On the outside of each hull of a small survey boat, the end of an aluminium cross sleeve stands proud of the skin. Lines and weed can catch on it, and the edge of the skin's hole lies open to view. We need a surround for it.

Requirements:
- The sleeve is 14 mm across and ends 3.16 mm above the skin, measured on its axis. The skin's hole is 14.2 mm.
- The skin is 2.9° out of square to the sleeve, leaning fore and aft. Port and starboard lean opposite ways, and one part should serve both.
- A tie rod through the sleeve clamps a 16 mm steel washer on the sleeve's end with 7.5 kN. None of that force may reach the skin.
- Outdoors and wet, 0 to 45 °C.
- 20 a year.

The washer must rest on the sleeve alone, so the surround must stay below the sleeve's end. That makes it a wedge: the top is square to the sleeve and 0.5 mm below its end, and the underside is cut at 2.9° to lie on the skin. It is 2.6 mm high on the axis, and runs from 1.9 to 3.4 mm at the edge of its top face. Turned by half a turn, the same piece fits the other hull.

Flush would be too high. The washer reaches 0.9 mm over the ring all round, so a ring that is printed or bonded 0.2 mm high would take part of the 7.5 kN and press it into the skin. With its top 0.5 mm down, such a ring still clears the washer by 0.3 mm.

At 32 mm across it reaches well past the 16 mm washer and covers the edge of the hole. A 1.2 mm chamfer round the top lets lines slide off. The 14.2 mm bore slips over the sleeve, to which the ring is bonded.

Printing in PA12, dyed black, gives the slanted face without a fixture.

CAD program (build123d, mm):

```python
"""Sleeve ring. Its underside lies on the hull's skin, its top is square to the tie rod."""

import math
from build123d import *

def sin(degrees):
    return math.sin(math.radians(degrees))


def cos(degrees):
    return math.cos(math.radians(degrees))


def tan(degrees):
    return math.tan(math.radians(degrees))


DOWN = (Align.CENTER, Align.CENTER, Align.MAX)
BRIDGE_Y = 365
WAIST, TAPER = 60, 1.45  # half width at the bridge's front; the flat sides open aft by this angle


def flank(y):
    """Half width of a hull along its flat sides."""
    return WAIST + (y - BRIDGE_Y) * tan(TAPER)


TIE_Y = (399, 844)
SLEEVE_D = 14
SLEEVE_L = (125, 145.5)
RING_D, RING_DROP = 32, 0.5  # the top lies this far below the sleeve's end, clear of the washer


def beam(k):
    """The hull's width along a tie rod."""
    return 2 * flank(TIE_Y[k]) / (cos(TAPER) - sin(TAPER) * tan(TAPER))


def lift(z):
    return Pos(0, 0, z)


with BuildPart() as ring:
    with Locations(lift(-RING_DROP)):
        Cylinder(RING_D / 2, 6, align=DOWN)
    chamfer(ring.edges().sort_by(Axis.Z)[-1], 1.2)
    Hole(SLEEVE_D / 2 + 0.1)
    split(bisect_by=Plane(lift(beam(0) - SLEEVE_L[0] + 0.05) * Rot(2 * TAPER, 0, 0)))

result = ring.part
```
